The folding spreaders of a step ladder, two a ladder and 40,000 a year, each turn at a knee that must be stiff enough to stay where it is put. From the outside in, this pin holds two opposed disc springs (18 mm across, 9.2 mm bore, each 1.4 mm high when free), a 3 mm link that turns, a 2 mm nylon washer with a 10.5 mm bore, and a 3 mm link with a 5.1 mm hole, to which the pin is fixed. Each spring must sit at 1.15 mm, where the pair presses with about 1,060 N, whatever the force used in assembly.

The squeeze at the knee depends on a length, so I build that length into the pin. A 9 mm shoulder seats on the fixed link, and its length is the sum of what it must hold: 2 + 3 + 2 x 1.15 = 7.3 mm. However hard the tail is set, the springs end at the same height.

The head is 18 mm across, as wide as the springs, and covers them. The 5 mm tail passes through the fixed link and is rolled over to 7.5 mm. The springs pull on that rolled edge with 1,060 N, over about 5π x 1 mm = 15.7 mm², which is 67 MPa in shear and modest for steel.

It is cold-headed from C10C wire, which forms the head, shoulder and hollow tail end without cutting, and is then zinc-plated.

The part in CadQuery (millimetres):

```python
"""Knee rivet."""

import cadquery as cq

LINK_T = 3
KNEE_WASHER_T = 2
DISC_D, DISC_FREE, DISC_SQUEEZE = 18, 1.4, 0.25  # two opposed discs press each knee with 1060 N, for 4 N m of friction
DISC_HEIGHT = DISC_FREE - DISC_SQUEEZE
RIVET_R = 0.3
TAIL_D = 5
TAIL_BORE = 3.5
ROLL_D = 7.5
ROLL_T = 1
KNEE_RIVET = dict(head_d=DISC_D, crown=2.5, d=9, length=KNEE_WASHER_T + LINK_T + 2 * DISC_HEIGHT, grip=LINK_T)


def rivet_section(head_d, crown, d, length, grip):
    """Half a shoulder rivet, with its tail rolled over."""
    head, shoulder, tail, bore, roll, seat = head_d / 2, d / 2, TAIL_D / 2, TAIL_BORE / 2, ROLL_D / 2, -length - grip
    crown_r, roll_r = crown - 2 * RIVET_R, ROLL_T - RIVET_R
    return (
        cq.Workplane("XZ")
        .moveTo(0, crown)
        .lineTo(head - crown_r, crown)
        .tangentArcPoint((crown_r, -crown_r))
        .lineTo(head, 0)
        .lineTo(shoulder + RIVET_R, 0)
        .tangentArcPoint((-RIVET_R, -RIVET_R))
        .lineTo(shoulder, -length)
        .lineTo(tail, -length)
        .lineTo(tail, seat)
        .lineTo(roll, seat)
        .lineTo(roll, seat - ROLL_T + roll_r)
        .tangentArcPoint((-roll_r, -roll_r))
        .lineTo(bore + roll_r, seat - ROLL_T)
        .tangentArcPoint((-roll_r, roll_r))
        .lineTo(bore, seat)
        .lineTo(0, seat + ROLL_T)
        .close()
    )


knee_rivet = rivet_section(**KNEE_RIVET).revolve(360, (0, 0, 0), (0, 1, 0))

result = knee_rivet
```
